Please design the small gear that turns the rack on our transport robot. It meshes with the outside of a slewing ring: 140 teeth, module 3, 20° pressure angle, 240 mm between axes.

Heights count from the shoulder of the reducer's shaft. The shaft is 20 mm in diameter and ends at 28 mm. It holds a 6 × 6 × 20 mm key, centred at 12 mm. The ring's teeth begin at 4.5 mm, and a plate turns overhead at 32.5 mm.

The ring needs 200 N m, and 400 N m at its peak, in both directions, with frequent starts. The mesh runs dry apart from a little grease, and the operator expects it to outlast several sets of tyres. The gear has to come off upward without opening the reducer. 300 a year.

At 240 mm between axes, module 3 asks for 160 teeth in all, so the pinion has 20. The ratio is 7:1, and the peak at the pinion is 57 N m. That is 1.9 kN at the 30 mm pitch radius.

The gear is 24 mm high. It covers the key and leaves 4 mm of shaft for a circlip, so it lifts off upward. It overlaps the ring's teeth by 19.5 mm. With a form factor of 0.32, a tooth root sees 1,905 / (19.5 × 3 × 0.32) = 102 MPa.

Each pinion tooth meets the ring seven times a turn, so wear falls here first. I use 42CrMo4, hob the teeth and harden them by induction. They are 0.1 mm thinner than nominal, for backlash.

The 20 mm bore is ground after hardening and has a broached keyway. About 13 mm of steel remains between keyway and tooth root. A small chamfer at the lower mouth leads it onto the shaft.

The part in build123d (millimetres):

```python
"""Pinion."""

import math
from build123d import *

PIN_D = 20
LEAD_IN = 0.8
PINION_KEY = (6, 6, 20, 3.5, 2.8)  # DIN 6885 A: width, height, length, depth in shaft and in hub
MODULE = 3
PINION_TEETH = 20
BACKLASH = 0.1
PINION_H = 24
SIDES = (-1, 1)
ON, UNDER = (Align.CENTER, Align.CENTER, Align.MIN), (Align.CENTER, Align.CENTER, Align.MAX)


def polar(r, degrees, about=(0, 0)):
    return about[0] + r * math.cos(math.radians(degrees)), about[1] + r * math.sin(math.radians(degrees))


def lead_in(points, d, top, plane=Plane.XY):
    """Chamfers the mouths of bores at the height top of that plane."""
    with Locations(plane.offset(top)), Locations(*points):
        Cone(d / 2 - LEAD_IN, d / 2 + LEAD_IN, 2 * LEAD_IN, align=UNDER, mode=Mode.SUBTRACT)


def rounds(*steps, mode=Mode.ADD):
    """Cylinders about z in the part being built: diameter, from, to."""
    for d, low, high in steps:
        with Locations((0, 0, low)):
            Cylinder(d / 2, high - low, align=ON, mode=mode)


def block(size, at=(0, 0, 0), corner=0, mode=Mode.ADD):
    """A box that stands at that place in the part being built, with round upright corners."""
    solid = Solid.make_box(*size, Plane((at[0] - size[0] / 2, at[1] - size[1] / 2, at[2])))
    add(solid.fillet(corner, solid.edges().filter_by(Axis.Z)) if corner else solid, mode=mode)


def keyway(bore, key, length):
    """Broached along -x of a hub that stands on z = 0."""
    block((bore / 2 + key[4], key[0], length), (-(bore / 2 + key[4]) / 2, 0, 0), mode=Mode.SUBTRACT)


def gear_outline(teeth):
    """Involute teeth of 20 degrees, the first along +x."""
    pitch, pressure = MODULE * teeth / 2, math.radians(20)
    base, root, tip = pitch * math.cos(pressure), pitch - 1.25 * MODULE, pitch + MODULE
    involute = lambda a: math.tan(a) - a
    half = lambda r: math.degrees((math.pi * MODULE / 2 - BACKLASH) / (2 * pitch) + involute(pressure) - involute(math.acos(min(base / r, 1))))
    start = max(base, root)
    edges = []
    for k in range(teeth):
        a = 360 * k / teeth
        for s in SIDES:
            edges.append(Edge.make_three_point_arc(*[polar(r, a + s * half(r)) for r in (start, (start + tip) / 2, tip)]))
            if start > root:
                edges.append(Edge.make_line(*[polar(r, a + s * half(r)) for r in (root, start)]))
        edges.append(Edge.make_three_point_arc(*[polar(tip, a + s * half(tip)) for s in (-1, 0, 1)]))
        edges.append(Edge.make_line(polar(root, a + half(root)), polar(root, a + 360 / teeth - half(root))))
    return Face(Wire(edges))


with BuildPart() as pinion:
    extrude(gear_outline(PINION_TEETH), PINION_H, dir=(0, 0, 1))
    rounds((PIN_D, 0, PINION_H), mode=Mode.SUBTRACT)
    lead_in([(0, 0)], PIN_D, 0, Plane.YX)
    keyway(PIN_D, PINION_KEY, PINION_H)

result = pinion.part
```
